Please design the floor of a robot's wire feeder. It stands in a tray, carries the feeder's case, and leaves a way beneath for a 16 mm welding cable.

Datum: elbow axis at the centre plane; x rearward, y right, z up, mm.

- Tray: inner walls at y = −74.6 and 58.6, floor at z = 81.4, usable from x = 112 to 364. Each wall has holes for M5 at x = 135, 174, 213, 252 and 291, z = 94, reached only from outside.
- Case: it rests at z = 119, from x = 164 to 360, and takes M5 screws from below at x = 187 and 337, y = 46, and at x = 177 and 347, y = −60.
- The cable comes up at x = 205, y = −21.5, through a grommet for a 30 hole.
- Terminal strip on top: two M2.5 screws at x = 256 and 320, y = −35.

The case and its contents weigh about 7 kg. 600 a year.

A channel with its flanges down suits the tray and leaves the cable's way open. I make it from 2.28 mm steel, laser cut and bent twice. The plate's underside lies 35 mm above the tray's floor, enough for the 16 mm cable to run in and turn up through its 30 mm hole.

The flanges are 33 mm deep. They end 4.6 mm above the tray's floor, so the foot hangs on its side screws and doesn't rock on the floor. Those screws can be reached only from outside, so each flange has five holes for clinch nuts pressed in from within.

The case is screwed on from below through four 5.5 mm holes, before the foot goes into the tray. The terminal strip's M2.5 threads are cut straight into the sheet, where 2.28 mm gives five turns.

The foot reaches from x = 122 to 360, so it closes the case from below over its whole length. It is powder coated.

The foot is 132.16 mm wide over the bare steel of its flanges, 0.5 mm a side less than the 133.16 mm between the tray's walls. At the full width nothing would be left for the powder or for bending errors, and the foot wouldn't go in. The side screws draw the flanges out to the walls.

The model, in CadQuery:

```python
"""Feeder foot."""

import cadquery as cq

CLEAR = {3: 3.4, 4: 4.5, 5: 5.5, 6: 6.6, 8: 9, 10: 11, 12: 13.5}
STIFF = 2.28
THICK = 3.42
CLINCH_HOLE = {3: 4.2, 4: 5.4, 5: 6.4}
CURRENT_LUG_TUBE = 15
TRAY_LEFT = -78
TRAY_RIGHT = 62
FOOT_FRONT, FOOT_TOP, FOOT_SIDE, SIDE_SCREW_Z, SIDE_SCREW_X, SIDE_SCREW_STEP = 122, 119, 33, 94, 135, 39
FOOT_PLAY = 0.5  # between each flange and the tray's wall, for powder and bending errors
LID_FRONT = 162
LID_REAR = 362
FEEDER_X = (LID_FRONT + LID_REAR) / 2
CASE_SCREW_SPOTS = [(FEEDER_X + side * x, y) for side in (-1, 1) for x, y in ((75, 46), (85, -60))]
FOOT_NUTS = [(SIDE_SCREW_X + k * SIDE_SCREW_STEP, SIDE_SCREW_Z) for k in range(5)]
CURRENT_HOLE = 30
CURRENT_X = 210
GUIDE_SIDE = 14
CURRENT_AT = (CURRENT_X - 5, -GUIDE_SIDE - CURRENT_LUG_TUBE / 2)
STRIP_POLES = 10  # poles
STRIP_PITCH = 8  # pitch
STRIP_AT = (288, -35)
STRIP_SPOTS = [(STRIP_AT[0] + side * (STRIP_POLES / 2 - 1) * STRIP_PITCH, STRIP_AT[1]) for side in (-1, 1)]
STRIP_TAP = 2.5

length = LID_REAR - 2 - FOOT_FRONT
y0 = TRAY_LEFT + THICK + FOOT_PLAY
y1 = TRAY_RIGHT - THICK - FOOT_PLAY
bottom = FOOT_TOP - FOOT_SIDE

inside = (
    cq.Workplane("XY", origin=(FOOT_FRONT, y0 + STIFF, bottom))
    .box(length, y1 - y0 - 2 * STIFF, FOOT_SIDE - STIFF, centered=False)
    .edges("|X and >Z")
    .fillet(STIFF)
)

# The bent sheet, with rounded corners on its flanges
foot = (
    cq.Workplane("XY", origin=(FOOT_FRONT, y0, bottom))
    .box(length, y1 - y0, FOOT_SIDE, centered=False)
    .edges("|X and >Z")
    .fillet(2 * STIFF)
    .cut(inside)
    .edges("|Y and <Z")
    .fillet(2)
)

# Holes in the top
top = cq.Workplane("XY", origin=(0, 0, FOOT_TOP))
foot = foot.copyWorkplane(top).pushPoints(CASE_SCREW_SPOTS).hole(CLEAR[5])
foot = foot.copyWorkplane(top).pushPoints([CURRENT_AT]).hole(CURRENT_HOLE)
foot = foot.copyWorkplane(top).pushPoints(STRIP_SPOTS).hole(STRIP_TAP)

# Clinch nut holes through both flanges
side = cq.Workplane("XZ", origin=(0, TRAY_LEFT, 0))
foot = foot.copyWorkplane(side).pushPoints(FOOT_NUTS).hole(CLINCH_HOLE[5])

result = foot
```
